Beside the tall instruments in a deep-sea vehicle's crown and belly, quarter-ring spaces are left for buoyancy, 95 mm long. One shape has to serve both sides, turned end for end, and 16 are needed a year. From the hull's axis, the skin's inner radius is 339.2 mm at one end and 348.8 at the other. Fittings up to 184 mm wide stand in the centre plane, and the equipment hold takes 190 sideways and 163 upward, with 50 mm corners. Below lies a bearer 20 mm wide, centred 225 out with its top at 3; its M5 thread is 8 mm off mid-length. A side rail reaches up to 16 behind the skin. An M6 tie rod passes lengthwise at 265 out and 130 up. Each screw holds about 30 N of lift at 600 bar.

Turning the piece end for end swaps its large and small ends, so it cannot follow the hull's taper. I give it one radius, 338.4 mm, which clears the skin at the narrow end by 0.8 mm. The wide end loses some lift, but one routing job covers all 16.

The material is 0.54 kg/L syntactic foam, cut from board. The inner face stands 95 mm from the centre plane, 3 mm clear of the widest fitting. The foot sits on the bearer and ends at 308 mm; from there the underside rises to 16.5 to pass over the rail.

One M5 screw goes down a 20 mm seat whose floor is at 56 mm, through a 9 mm hole that leaves room for shrinkage. A 32 mm spot face lets the drill enter square. The tie rod has a plain 7 mm hole.

CAD program (build123d, mm):

```python
"""Well foam B. The origin lies on the hull's axis, level with one end face; x is outward, y is up, and z runs lengthwise."""

import functools
import math
from bisect import bisect
from collections import namedtuple
from build123d import *

AXIS_Z = 372
MID_X, HULL_R = 1420, 365
CROWN_R, CROWN_ANGLE, SHOULDER_R = 3420, 6, 1980
BOW_ANGLE, STERN_ANGLE, FLARE_R, FLARE_ANGLE = 21.5, 23, 300, 10
HULL_END = 2526
SKIN = 3.5
VENT_D = 20
VENTS = ((560, 20), (860, 8))
PLATE = 5
BAY, END_BAY = 280, 345
BAY_X = [MID_X + k * BAY for k in range(-2, 3)]
BULKHEAD_X = [BAY_X[0] - BAY / 2 - END_BAY, *(x - BAY / 2 for x in BAY_X[:3])]
RAIL_H = 32
SPINE_PITCH = 28
BEARER, BEARER_Y = (20, 6), 225
FOAM_T, FOAM_MID_T, FOAM_LAND, FOAM_GAP, FOAM_PLAY = 91, 70, 10, 0.5, 0.8
HOLD, HOLD_R, END_HOLD_D, SPINE_ROOM, TALL_ROOM, WELL_W = (380, 326), 50, 312, (96, 430), (96, 600), 190
FOAM_FEET = {"Shoulder": (1,), "Well": (1, 2), "Mid": (1, 3)}  # the slices of a block that are screwed to the bearers
FOAM_TOE, FOAM_TOE_R, FOAM_SEAT_Z, FOAM_SEAT_D, FOAM_HOLE_D, STAGGER = 30, 11, 56, 20, 9, 8  # the holes leave room for the foam to shrink
FOAM_SPOT_D, FOAM_LIP = 32, 3  # a spot face lets each seat's drill start square, and leaves a blunt lip outside it
Tie = namedtuple("Tie", "at seat length")  # two threaded rods draw a block's slices together: their place, counterbore and length
TIES = {"End": Tie((160, 90), 0, 205), "Shoulder": Tie((150, 195), 11, 205), "Well": Tie((265, 130), 11, 245), "Mid": Tie((265, 130), 22, 245)}
TIE_HOLE_D = 7
TIE_SEAT_D = 18
TIE_THREAD = 32
MODEM_X = MID_X - BAY - SPINE_PITCH / 2
WEIGHT = (200, 190, 25)
PITCH = {3: 0.5, 4: 0.7, 5: 0.8, 6: 1, 8: 1.25, 12: 1.75}
Y = Vector(0, 1, 0)
Z = Vector(0, 0, 1)
FROM_FLOOR = (Align.CENTER, Align.CENTER, Align.MIN)


def sin(degrees):
    return math.sin(math.radians(degrees))


def cos(degrees):
    return math.cos(math.radians(degrees))


def polar(r, degrees, z=0):
    return Vector(r * cos(degrees), r * sin(degrees), z)


def mirrored(points):
    """The points in all four quadrants."""
    return [(i * x, j * y) for x, y in points for i in (-1, 1) for j in (-1, 1)]


def spot(at, z_dir, x_dir=None):
    return Location(Plane(at, x_dir, z_dir) if x_dir else Plane(at, z_dir=z_dir))


Bore = namedtuple("Bore", "at along d depth thread sink", defaults=(0, 0))


def tapped(at, along, d, thread):
    return Bore(Vector(at), along, d, thread + 3 * PITCH[d], thread)


def tapped_through(at, along, d, wall):
    return Bore(Vector(at), along, d, wall + 1, wall + 1)


@functools.cache
def cutter(d, depth, thread, sink):
    core = d - PITCH[d] if 0 < thread < depth else d
    mouth = [(sink / 2, 2), (sink / 2, 0), (d / 2, (d - sink) / 2)] if sink else [(d / 2, 2)]
    step = [(d / 2, -thread), (core / 2, -thread)] if core < d else []
    with BuildPart() as tool:
        revolve(outline([(0, 2), *mouth, *step, (core / 2, -depth), (0, -depth - 0.3 * core)], Plane.XZ))
    return tool.part


def drill(bores):
    add([cutter(*b[2:]).moved(spot(b.at, -b.along)) for b in bores], mode=Mode.SUBTRACT)


def outline(points, plane=Plane.XY):
    """A closed sketch through the points; a third number rounds that corner."""
    with BuildSketch(plane) as sketch:
        with BuildLine():
            Polyline(*(p[:2] for p in points), close=True)
        make_face()
        for x, y, r in (p for p in points if len(p) == 3):
            fillet(sketch.vertices().sort_by_distance((x, y, 0))[0], r)
    return sketch.sketch


def turn(points, lead=0.5, mode=Mode.ADD):
    """Revolves corners (r, z) about z; a third entry rounds a corner, or as C breaks it by the lead-in chamfer."""
    corners = []
    for before, p, after in zip([points[-1], *points], points, [*points[1:], points[0]]):
        at = Vector(p[:2])
        corners += [tuple(at + (Vector(q[:2]) - at).normalized() * lead)[:2] for q in (before, after)] if p[-1] == C else [p]
    revolve(outline(corners, Plane.XZ), mode=mode)


C = "chamfer"


def disc(d, z0, z1, at=(0, 0), mode=Mode.ADD):
    with Locations((*at, z0)):
        Cylinder(d / 2, z1 - z0, align=FROM_FLOOR, mode=mode)


def holes(d, points):
    with Locations(*points):
        Circle(d / 2, mode=Mode.SUBTRACT)


@functools.cache
def knots(inset=0, top=HULL_R, shoulder=SHOULDER_R, bow=BOW_ANGLE):
    """Station, radius and slope at each end of the line's arcs and cones, inset from the skin."""
    line = []
    for way, angle in ((-1, bow), (1, STERN_ANGLE)):
        x, r = CROWN_R * sin(CROWN_ANGLE), top - CROWN_R * (1 - cos(CROWN_ANGLE))
        line.append((MID_X + way * x, r, -way * CROWN_ANGLE))
        x, r = x + shoulder * (sin(angle) - sin(CROWN_ANGLE)), r - shoulder * (cos(CROWN_ANGLE) - cos(angle))
        line.append((MID_X + way * x, r, -way * angle))
        end = -20 if way < 0 else HULL_END - FLARE_R * (sin(angle) - sin(FLARE_ANGLE))
        r -= (abs(end - MID_X) - x) * sin(angle) / cos(angle)
        line.append((end, r, -way * angle))
    r -= FLARE_R * (cos(FLARE_ANGLE) - cos(STERN_ANGLE))
    line += [(HULL_END + s * cos(FLARE_ANGLE), r - s * sin(FLARE_ANGLE), -FLARE_ANGLE) for s in (0, 50)]
    return [(x + inset * sin(a), r - inset * cos(a), a) for x, r, a in sorted(line)]


def skin(x, inset=0, **line):
    """Radius and slope at a station."""
    points = knots(inset, **line)
    k = bisect([p[0] for p in points], x)
    (x0, r0, a0), (x1, _, a1) = points[k - 1], points[k]
    if a0 == a1:
        return r0 + (x - x0) * sin(a0) / cos(a0), a0
    arc = (x1 - x0) / (sin(a0) - sin(a1))
    a = math.degrees(math.asin(sin(a0) - (x - x0) / arc))
    return r0 + arc * (cos(a) - cos(a0)), a


def radius(x, inset=0, **line):
    return skin(x, inset, **line)[0]


FOAM_FORE, FOAM_AFT = ([x + way * (PLATE / 2 + FOAM_GAP) for x in (*BULKHEAD_X, MID_X + BAY / 2)] for way in (-1, 1))
FOAMS = {
    "End": ("AB", [BULKHEAD_X[1] - PLATE / 2 - k * FOAM_T for k in (2, 1, 0)]),
    "Shoulder": ("ABC", [FOAM_AFT[1], FOAM_AFT[1] + FOAM_T, FOAM_FORE[2] - FOAM_T, FOAM_FORE[2]]),
    "Well": ("ABCD", [FOAM_AFT[2], *(MODEM_X + k * WELL_W / 2 for k in (-1, 0, 1)), FOAM_FORE[3]]),
    "Mid": ("ABBBC", [FOAM_AFT[3], *(MID_X + k * FOAM_MID_T / 2 for k in (-3, -1, 1, 3)), FOAM_FORE[4]]),
}
FOAM_GAPS = {("Well", "B"): WELL_W, ("Well", "C"): WELL_W, ("Mid", "B"): SPINE_ROOM[0]}  # these are quarters, with a gap between them
BOLT_RELIEF = (92, 134)
Slice = namedtuple("Slice", "thick small large seats feet bores")


def foam_sizes(bay, kind):
    """A slice's thickness, its radii at both faces, the seats of its ties and screws, and its bores: for both, and for air on its way to a vent."""
    kinds, faces = FOAMS[bay]
    x0, x1 = faces[kinds.index(kind):][:2]
    small, large = (round(radius(x, SKIN + FOAM_PLAY), 1) for x in (x0, x1 - FOAM_LAND))
    if bay in ("Well", "Mid"):
        small = large = min(small, round(radius(x1, SKIN + FOAM_PLAY), 1))
    inner = END_HOLD_D / 2 if bay == "End" else SPINE_ROOM[1] / 2
    vents = [Bore(polar(large, 90 + a, x1 - x), polar(-1, 90 + a), VENT_D, large - inner + 2) for x, a in VENTS if x0 < x < x1]
    (x, y), thick = TIES[bay].at, x1 - x0
    sides = (1,) if (bay, kind) in FOAM_GAPS else (1, -1)
    points = [Vector(side * x, y, thick) for side in sides]
    screwed = kinds.index(kind) in FOAM_FEET.get(bay, ())
    feet = [Vector(side * BEARER_Y, FOAM_SEAT_Z, thick / 2 + side * STAGGER) for side in sides if screwed]
    screws = [Bore(Vector(p.X, BEARER[1] / 2, p.Z), Y, FOAM_HOLE_D, FOAM_SEAT_Z) for p in feet]
    if kind != kinds[-1] or bay == "End":
        ties = [Bore(p, -Z, TIE_HOLE_D, thick + 1) for p in points]
    else:
        ties = [tapped(p, -Z, 6, TIE_THREAD) if thick > TIE_THREAD else tapped_through(p, -Z, 6, thick) for p in points]
    return Slice(thick, small, large, points if kind == "A" and TIES[bay].seat else [], feet, ties + screws + vents)


def foam_spot_faces(thick, small, large, feet):
    """The centres of the flats at the mouths of a slice's screw seats."""
    radii = [large - (large - small) * (p.Z - FOAM_LAND) / (thick - FOAM_LAND) for p in feet]
    lip = BEARER_Y + FOAM_SEAT_D / 2 + FOAM_LIP
    return [Vector(p.X, math.floor(math.sqrt(r**2 - lip**2)), p.Z) for p, r in zip(feet, radii)]


bay = "Well"
kind = "B"

thick, small, large, seats, feet, bores = foam_sizes(bay, kind)
gap = FOAM_GAPS.get((bay, kind))
with BuildPart() as piece:
    with BuildSketch():
        Circle(large)
        if bay == "End":
            Circle(END_HOLD_D / 2, mode=Mode.SUBTRACT)
        else:
            RectangleRounded(*HOLD, HOLD_R, mode=Mode.SUBTRACT)
        if (bay, kind) != ("End", "A"):
            RectangleRounded(*(TALL_ROOM if bay in ("Well", "Mid") and not gap else SPINE_ROOM), 15, mode=Mode.SUBTRACT)
        if (bay, kind) == ("End", "B"):  # room for a tray's bolts, or for the grommets
            holes(60, mirrored([BOLT_RELIEF]))
        top = AXIS_Z - WEIGHT[2] - 3 if (bay, kind) == ("Mid", "B") else HULL_R
        toe, ledge, sole = math.floor(small - FOAM_TOE), RAIL_H / 2 + FOAM_GAP, BEARER[1] / 2
        right = [(toe, sole), (toe, ledge, FOAM_TOE_R)] * (bay != "End") + [(HULL_R, ledge), (HULL_R, top)]
        left = [(gap / 2, top), (gap / 2, sole)] if gap else [(-x, *rest) for x, *rest in right[::-1]]
        add(outline(right + left), mode=Mode.INTERSECT)
    extrude(amount=thick, dir=Z)
    if small < large:
        turn([(large, FOAM_LAND), (large + 1, FOAM_LAND), (large + 1, thick), (small, thick)], mode=Mode.SUBTRACT)
    for p in seats:
        disc(TIE_SEAT_D, thick - TIES[bay].seat, thick, (p.X, p.Y), Mode.SUBTRACT)
    for size, floors in ((FOAM_SPOT_D, foam_spot_faces(thick, small, large, feet)), (FOAM_SEAT_D, feet)):
        for p in floors:
            with Locations(spot(p, Y)):
                Cylinder(size / 2, HULL_R, align=FROM_FLOOR, mode=Mode.SUBTRACT)
    drill(bores)

result = piece.part
```
